- Four a year, for one rover.
- Each stands upright between the hull side and a wiring panel above the track, and holds the panel off the hull. Two battens carry one panel.
- Hull side's outer face to panel's inner face: 30 mm.
- Heights from the ground, all on one vertical line: hull side screws at 292 and 332 mm, coming from inside; panel screws at 272 and 352 mm, coming from outside.
- Both sets are 3.5 x 30 mm wood screws through 9 mm of wood.
- Room: 14 mm to each side of the screw line, and heights 240 to 381 mm.
- Load: panel and fittings under 1 kg, and a 100 N push on a button. Panels come off for rewiring. Dry use.

This is a spacer that must hold screws from both faces, so a block of planed pine does it: sawn to 128 x 20 mm and 30 mm thick, which sets the panel's distance.

Each screw goes 21 mm into the batten. Two facing screws would need 42 mm in a 30 mm block, so they can't share a height. The given heights keep neighbours 20 mm apart.

All four pilots are 2.5 mm and go right through, which lets them be drilled from one face in one setting. The batten runs 24 mm past its outermost screws, so the end grain is less likely to split. At 20 mm wide it leaves 4 mm free on each side of the room allowed.

The model, in CadQuery:

```python
"""Panel batten, drawn lying down: x runs up, with x = 0 at 312 mm from the ground, and z runs from the hull side to the panel."""

import cadquery as cq

THIN_PLY = 9
PILOT = {2.9: 2, 3: 2.1, 3.5: 2.5, 4: 2.8}
HULL_IN = 117
HULL_OUT = HULL_IN + THIN_PLY
PANEL_IN = 156
POST_Z = (248, 376)
POST_W = 20
POST_SCREWS = (272, 352)
POST_FEET = (292, 332)

batten = (
    cq.Workplane("XY")
    .box(POST_Z[1] - POST_Z[0], POST_W, PANEL_IN - HULL_OUT, centered=(True, True, False))
    .faces(">Z")
    .workplane()
    .pushPoints([(z - sum(POST_Z) / 2, 0) for z in POST_SCREWS + POST_FEET])
    .hole(PILOT[3.5])
)

result = batten
```
